A firestop collar changes width by sliding this rail over a channel, and the rail's other end must interlock with an end wall that comes away lengthwise. Taking x from the collar's end face, y from its front (wall at 81.5 mm) and z from mid-height, the channel's outer faces are y=1.5, y=79.25 and z=99.5 with lips ending at z=83.5, and its M5 clamp screw at z=90.6 travels from x=96 to x=262; the end wall, 1.5 mm thick from x=0, has a 49×2.5 mm slot at y=40.75, z=91.75, two ears 49 mm apart that reach x=15 under z=99.5, a lip reaching x=19 behind y=1.5 and an M5 thread at x=11.5, z=88. A 4.8 mm wall screw at x=17.5, z=117.5 carries 45 N along y, an M3 self-clinching flush stud is pressed into the rail's web from outside at x=46, y=40.75, hooks 14×1.5 mm enter at y=70, x=104.9, 155.7, 206.5 and 257.3, the tray reaches z=76, and 4,000 are made yearly for dry indoor use.

The rail has to guide the channel, so it is a lipped channel itself, with edges returned 7 mm under the inner lips. It is 1.5 mm galvanised steel: laser blank, seven bends with the lips last, powder coat.

The slide slot is 171 × 6.4 mm, which gives a 5 mm screw 166 mm of travel. At the end wall a 47 mm tongue is cranked down 9 mm and stands 6 mm out through the slot, so a short lengthwise pull frees it.

The front return starts at x=20, 1 mm past the end wall's lip, and the rear lip starts at x=31.5, past the wall tab. Slots of 16 × 2.5 mm take the hooks.

The tab is 25 mm wide with a 7 mm hole: 45 N × 16.75 mm / 9.4 mm³ = 80 MPa. The lips end at z=80.5, 4.5 mm clear of the tray.

CAD program (FreeCAD, mm):

```python
"""Slotted rail."""

import FreeCAD as App
import Part
from FreeCAD import Vector

WIDTH, HEIGHT, DEPTH = 413, 203, 81.5
SIZE_STEP = 50.8  # the same steel is set for 12, 14, 16 and 18 in trays
T, BEND_R = 1.5, 1.5
PLAY = 0.5
TOP = HEIGHT / 2
BEND = BEND_R + T
MID = T / 2
TAB_W, TAB_R, TAB_X = 25, 6, 17.5
TAB_REACH = 26
TAB_HOLE, TAB_HOLE_IN = 7, 10  # for No. 8 gypsum or 3/16 in concrete screws
CLIP_L, CLIP_W, CLIP_Y = 16, 2.5, 70  # slots for the hooks, which line up with the channel's at every tray size
CLIP_XS = [WIDTH / 2 + i * SIZE_STEP for i in range(-2, 2)]
RAIL_START, RAIL_END, RAIL_LIP = 3, 273.5, 21
RETURN = 7  # returned lip edges, which guide the channel
TONGUE_W, TONGUE_DROP, TONGUE_OUT = 47, 9, 6
SLOT_L, SLOT_W = 171, 6.4
LIP_Z = TOP - RAIL_LIP
TONGUE_Z = TOP - MID - TONGUE_DROP
REAR_LIP_X = TAB_X + TAB_W / 2 + T
END_LIP = 19
EAR = 15
CHANNEL_LIP_Z = LIP_Z + BEND  # the lips end where the rail's returns begin to curve
SCREW_D = 5
SCREW_HOLE = 6
NUT_EDGE = 7.1
CORNER_X, CORNER_Z = 11.5, 88
SLIDE_X, SLIDE_Z = 160.5, CHANNEL_LIP_Z + NUT_EDGE
WIDEN = 2 * SIZE_STEP  # the slot covers the body widths 362, 413, 464 and 515
NARROW = SLOT_L - SCREW_D - WIDEN
SLOT_X = SLIDE_X + (WIDEN - NARROW) / 2
PACKER_X = 46
STUD_D = 3

X, Y, Z = Vector(1, 0, 0), Vector(0, 1, 0), Vector(0, 0, 1)


def strip(points, along):
    """Sheet bent at right angles along a middle line, extruded by a vector square to it."""
    r = BEND_R + MID
    normal = Vector(along).normalize()
    lines = []
    # Out along one side of the sheet and back along the other
    for path in (points, points[::-1]):
        dirs = [(b - a).normalize() for a, b in zip(path, path[1:])]
        start = path[0] - normal.cross(dirs[0]) * MID
        for corner, d_in, d_out in zip(path[1:], dirs, dirs[1:]):
            centre = corner + (d_out - d_in) * r
            radius = r + MID * normal.cross(d_in).dot(d_out)
            bend_start = centre - d_out * radius
            bend_mid = centre + (d_in - d_out).normalize() * radius
            bend_end = centre + d_in * radius
            lines.append(Part.LineSegment(start, bend_start))
            lines.append(Part.Arc(bend_start, bend_mid, bend_end))
            start = bend_end
        across = normal.cross(dirs[-1]) * MID
        lines.append(Part.LineSegment(start, path[-1] - across))
        lines.append(Part.LineSegment(path[-1] - across, path[-1] + across))
    return Part.Face(Part.Wire([line.toShape() for line in lines])).extrude(along)


def rail_strip(points, start, end):
    """A strip with its (y, z) middle line running from one x to another."""
    return strip([Vector(start, y, z) for y, z in points], X * (end - start))


def slot(centre, length, width, along, depth):
    """A round-ended slot cutter, with its overall length along a unit vector."""
    side = depth.cross(along).normalize() * (width / 2)
    end = along * ((length - width) / 2)
    tip = along * (length / 2)
    a, b = centre - end - side, centre + end - side
    c, d = centre + end + side, centre - end + side
    lines = [
        Part.LineSegment(a, b),
        Part.Arc(b, centre + tip, c),
        Part.LineSegment(c, d),
        Part.Arc(d, centre - tip, a),
    ]
    return Part.Face(Part.Wire([line.toShape() for line in lines])).extrude(depth)


def wall_tab(reach):
    """A tab in the wall plane, bent up from a panel whose outer face is z = 0."""
    tab = rail_strip([(DEPTH - RETURN, -MID), (DEPTH - MID, -MID), (DEPTH - MID, reach)], -TAB_W / 2, TAB_W / 2)
    corners = [e for e in tab.Edges if e.BoundBox.ZMin > reach - 0.01 and e.Length < 2 * T]
    tab = tab.makeFillet(TAB_R, corners)
    return tab.cut(Part.makeCylinder(TAB_HOLE / 2, DEPTH, Vector(0, 0, reach - TAB_HOLE_IN), Y))


web, edge, back = TOP - MID, LIP_Z + MID, DEPTH - MID
return_x, crank = END_LIP + 2 * PLAY, RAIL_START + MID

# The front return starts past the end wall's lip, the rear lip past the tab
lip = [(RETURN, edge), (MID, edge), (MID, web)]
part = rail_strip([(MID, LIP_Z), (MID, web), (DEPTH - BEND, web)], RAIL_START, return_x)
part = part.multiFuse([
    rail_strip(lip + [(DEPTH - BEND, web)], return_x, REAR_LIP_X),
    rail_strip(lip + [(back, web), (back, edge), (DEPTH - RETURN, edge)], REAR_LIP_X, RAIL_END),
    wall_tab(TAB_REACH).translated(Vector(TAB_X, 0, TOP)),
]).removeSplitter()

# Web: room for the tongue, reliefs, clip slots, stud hole
down = Z * -T
room_w = TONGUE_W + T
cutters = [Part.makeBox(2 * BEND, room_w, T, Vector(RAIL_START - BEND, (DEPTH - room_w) / 2, TOP - T))]
for y in ((DEPTH - room_w) / 2, (DEPTH + room_w) / 2):
    cutters.append(slot(Vector(RAIL_START, y, TOP), 2 * (BEND + T), T, X, down))
cutters.append(slot(Vector(REAR_LIP_X - MID, DEPTH - BEND, TOP), 2 * T, T, Y, down))
for x in CLIP_XS:
    cutters.append(slot(Vector(x, CLIP_Y, TOP), CLIP_L, CLIP_W, X, down))
cutters.append(Part.makeCylinder(STUD_D / 2, T, Vector(PACKER_X, DEPTH / 2, TOP - T)))
part = part.cut(cutters)

# Interlocking tongue, cranked down inside the end wall and out through its slot
tongue_y = (DEPTH - TONGUE_W) / 2
tongue = strip(
    [
        Vector(EAR, tongue_y, web),
        Vector(crank, tongue_y, web),
        Vector(crank, tongue_y, TONGUE_Z),
        Vector(-TONGUE_OUT, tongue_y, TONGUE_Z),
    ],
    Y * TONGUE_W,
)
corners = [e for e in tongue.Edges if e.BoundBox.XMax < -TONGUE_OUT + 0.01 and e.Length < 2 * T]
part = part.fuse(tongue.makeFillet(T, corners)).removeSplitter()

# Front lip: slide slot, corner screw hole, relief
part = part.cut([
    slot(Vector(SLOT_X, 0, SLIDE_Z), SLOT_L, SLOT_W, X, Y * T),
    Part.makeCylinder(SCREW_HOLE / 2, T, Vector(CORNER_X, 0, CORNER_Z), Y),
    slot(Vector(return_x - MID, 0, LIP_Z), 2 * (BEND + T), T, Z, Y * T),
])

result = part.removeSplitter()
Part.show(result)
```
